An electronics box sits across a rover's open bay, above the batteries. One bar under its front edge and one under its rear edge carry it on two rails. Both bars should be the same piece, the rear one turned round.

Origin: midway between the rails, on the line of the bar's rail screws; y toward the box's middle.

- Rails: M10 threads at x ±339 mm, tops 26 mm wide; washers 20 mm.
- Box: 600 mm wide, flat underneath, its edge at y 5 on the front bar and y −5 on the rear one. Two M6 screws come down from inside at (±250, 45).
- Two screw heads, 7.6 mm in diameter, stand out under the box's floor at (−152, 43) and (−198, 43) of the rear bar.
- Load: 10 kg a bar, with shocks of 3 g.
- The box comes off for service from above.
- Six a year.

The box's screws land only 89 mm from the rail screws, so the bar needs little depth. At 3 g each takes 150 N: 150 × 89 = 13.4 N m. At its widest hole, 11 mm, a 74 × 6.35 mm section then sees 32 MPa. A flat 6061-T6 plate is enough, laser cut, with the small holes drilled and tapped.

It is 704 mm long, to the rails' outer edges, so it rests on their full width. The rail holes are 11 mm, for some play across the welded frame.

The M6 threads are in the bar itself. The box can then be unscrewed from inside, without reaching a nut above the batteries.

Two 11 mm holes give room for the screw heads, so the box lies flat. They are needed at the rear only, but both bars have them and stay interchangeable. Corners have a 5 mm radius.

The model, in CadQuery:

```python
"""Enclosure bar."""

import cadquery as cq

PLATE_6 = 6.35
CLEAR = {2.5: 2.9, 3: 3.4, 4: 4.5, 5: 5.5, 6: 6.6, 8: 9, 10: 11, 12: 12.5}
RAIL_X = 339
RAIL_W = 26
RAIL_OUT = RAIL_X + RAIL_W / 2
BOX_Y = 105
BOX_BAR_Y, BOX_BAR_BOLT = (-50, 250), 45
BOX_BOLTS = [(x, y - BOX_Y) for x in (-250, 250) for y in (BOX_BAR_Y[0] + BOX_BAR_BOLT, BOX_BAR_Y[1] - BOX_BAR_BOLT)]
BOX_UNITS = {"Computer": ((-195, -40), (150, 110, 55)), "Ethernet switch": ((-45, -80), (100, 70, 30)),
             "Radio": ((-215, 55), (110, 70, 35)),
             "Tilt and position unit": ((-45, -5), (60, 50, 25)), "Converter 24 V": ((95, -75), (130, 75, 45)),
             "Converter 12 V": ((215, -68), (80, 60, 35)),
             "Converter 5 V": ((55, 5), (70, 45, 25)), "Contactor": ((240, 0), (70, 55, 70)), "Main fuse": ((150, 0), (80, 40, 35)),
             "Branch fuses": ((100, 60), (70, 40, 35)), "Second contactor": ((175, 102), (70, 50, 70)),
             "Safety relay": ((-117, 70), (66, 90, 45)), "Shunt regulator": ((245, 60), (60, 55, 35))}


def unit_screws(at, size):
    return [(at[0] + s * (size[0] / 2 - 12), at[1]) for s in (-1, 1)]


heads = [(-x, BOX_BAR_Y[1] - BOX_Y - y) for x, y in unit_screws(*BOX_UNITS["Second contactor"])]

result = (
    cq.Workplane("XY")
    .box(2 * RAIL_OUT, 14 + BOX_BAR_BOLT + 15, PLATE_6, centered=(True, False, False))
    .translate((0, -14, 0))
    .edges("|Z").fillet(5)
    .faces(">Z").workplane(origin=(0, 0, PLATE_6))
    .pushPoints([(s * RAIL_X, 0) for s in (-1, 1)]).hole(CLEAR[10])
    .pushPoints([(x, BOX_BAR_BOLT) for x, _ in BOX_BOLTS[::2]]).hole(6)
    .pushPoints(heads).hole(CLEAR[10])  # room for two screw heads under the enclosure
)
```
